Where a slide runs on two parallel 6 mm shafts, one shaft should guide and the other only carry; this bush rides on the second, in the clamps and the printing stage of a climbing printer. It must hold height to about 0.03 mm, yet let the shaft lie up to 0.4 mm off to either side. Its seat is a 9 mm hole in printed plastic, through an 8 mm thick ear in the clamps and 17.5 mm deep in the stage, where the slide's end comes within 2 mm of a post. In a clamp it carries 30 N. Eight a year, run dry indoors, and whoever fits one must be able to see which way it lies.

Two different clearances call for a slot. The bush is turned from phosphor bronze and reamed to 6.03 mm; the bore is then milled out to 6.8 mm in one direction. That gives 0.03 mm in height and 0.4 mm to each side.

The shaft now rests on a flat, along a line. Over about 12 mm, 30 N is 2.5 N/mm, which is light for bronze at these speeds.

A flat on the flange, 5 mm from the axis and parallel to the slot, shows the fitter which way is level. The outside is 9.08 mm, knurled for 4 mm behind the flange, so that it presses into the 9 mm hole and can't turn. The 1.5 mm flange leaves 0.5 mm to the post. The 10.5 mm body passes right through the 8 mm ear.

CAD program (FreeCAD, mm):

```python
"""Slotted bush. The slot and the flat lie along x."""

import FreeCAD as App
import Part
from FreeCAD import Vector

X = Vector(1, 0, 0)
Y = Vector(0, 1, 0)
Z = Vector(0, 0, 1)
LEAD_IN = 0.4
PRESS = 0.08
RAIL_D = 6
bore, seat, length, flange_d, flange_t = RAIL_D + 0.03, 9, 10.5, 12, 1.5
lead = 0.3  # the mouth's chamfer
BUSH_SLOT, BUSH_FLAT = 6.8, 5


def slot(mouth, length, width, depth):
    """A hole with round ends."""
    r = width / 2
    x = length / 2 - r
    outline = Part.Wire([
        Part.LineSegment(mouth - X * x - Y * r, mouth + X * x - Y * r).toShape(),
        Part.Arc(mouth + X * x - Y * r, mouth + X * (x + r), mouth + X * x + Y * r).toShape(),
        Part.LineSegment(mouth + X * x + Y * r, mouth - X * x + Y * r).toShape(),
        Part.Arc(mouth - X * x + Y * r, mouth - X * (x + r), mouth - X * x - Y * r).toShape(),
    ])
    return Part.Face(outline).extrude(Z * depth)


def flanged_bush():
    """The flange lies below z = 0."""
    body = Part.makeCylinder((seat + PRESS) / 2, length)
    top = [e for e in body.Edges if e.BoundBox.ZMin > length - 0.01]
    body = body.makeChamfer(LEAD_IN, top)
    flange = Part.makeCylinder(flange_d / 2, flange_t, Z * -flange_t)
    body = body.fuse(flange).removeSplitter()
    # The cones run on past the chamfers, into the space of the slot
    for mouth, way in ((Z * length, Z * -1), (Z * -flange_t, Z)):
        body = body.cut(Part.makeCone(bore / 2 + lead, bore / 2 - lead, 2 * lead, mouth, way))
    return body


bush = flanged_bush()
bush = bush.cut(slot(Z * -flange_t, BUSH_SLOT, bore, length + flange_t))
bush = bush.cut(Part.makeBox(2 * flange_d, flange_d - BUSH_FLAT, flange_t,
                             Vector(-flange_d, BUSH_FLAT, -flange_t)))

result = bush
Part.show(result)
```
